A core for a plastic pump impeller, which is moulded round it. Measure down from the shaft's shoulder.
- Shaft end: 9.98 mm in diameter, 15.5 mm long, with an M4 thread in its end face.
- Key: 3 mm wide, round-ended, from 2 to 14 mm down, its top 6.2 mm from the axis.
- Above: a shim ring, 1 mm nominal, 16 mm outside.
- Below: a 12 mm washer and an M4 screw, which must clamp the hub and not the shaft.
- Impeller: 2.5 mm disc from 11.9 to 14.4 mm down, with a collar above it of at most 21 mm diameter.
- 1.3 N m if a chip jams the impeller; coolant to 50 °C.
- 6,000 a year.

The key pushes with 1,300 / 5.6 = 232 N on a strip 1.2 mm high and 9 mm long, about 21 MPa. Warm plastic would creep under that and under the screw's preload; brass doesn't, and it resists coolant. C360 also turns cleanly from bar.

The hub is 16 mm long and starts under the shim, so it ends 1.5 mm below the shaft's tip and the washer bears on it alone. The bore is 10 H7. A keyway broached right through reaches 6.4 mm from the axis, 0.2 mm clear of the key.

The 16 mm outside leaves 2.5 mm of plastic in the collar. It is knurled to carry torque. A groove 2 mm wide and 0.5 mm deep, mostly within the disc's height, locks the plastic endways and still leaves 0.9 mm of brass over the keyway's corners.

The model, in OpenSCAD:

```openscad
// Impeller hub. A knurled brass bush, moulded into the impeller: it takes the key and the screw's preload. The bore is 10 H7.
// Heights run up from the pump's feet; the shaft's shoulder is at 36.

$fn = 96;

WALL = 3.5;
TIP_D = 10;
SHOULDER_Z = 36;
KEY_B = 3;
KEY_IN_HUB = 1.4;
FOOT_H = 11;
VANE_H = 6.5;
VANE_GAP = 0.6;
IMPELLER_HUB_Z = 19;
INSERT_D = 16;
INSERT_GROOVE = [15, 2];  // root diameter, width
SHIM_T = 1;
FLOOR_Z = FOOT_H + WALL;
SHIM_Z = SHOULDER_Z - SHIM_T;
DISC_Z = FLOOR_Z + VANE_GAP + VANE_H;
INSERT_GROOVE_Z = DISC_Z + 1;
eps = 0.01;

module make_ring(bore, outside, height) {
    linear_extrude(height)
        difference() {
            circle(d = outside);
            circle(d = bore);
        }
}

module hub() {
    difference() {
        translate([0, 0, IMPELLER_HUB_Z])
            linear_extrude(SHIM_Z - IMPELLER_HUB_Z)
                difference() {
                    circle(d = INSERT_D);
                    circle(d = TIP_D);
                    translate([0, -KEY_B / 2])
                        square([TIP_D / 2 + KEY_IN_HUB, KEY_B]);
                }
        translate([0, 0, INSERT_GROOVE_Z])
            make_ring(INSERT_GROOVE[0], INSERT_D + 2 * eps, INSERT_GROOVE[1]);
    }
}

hub();
```
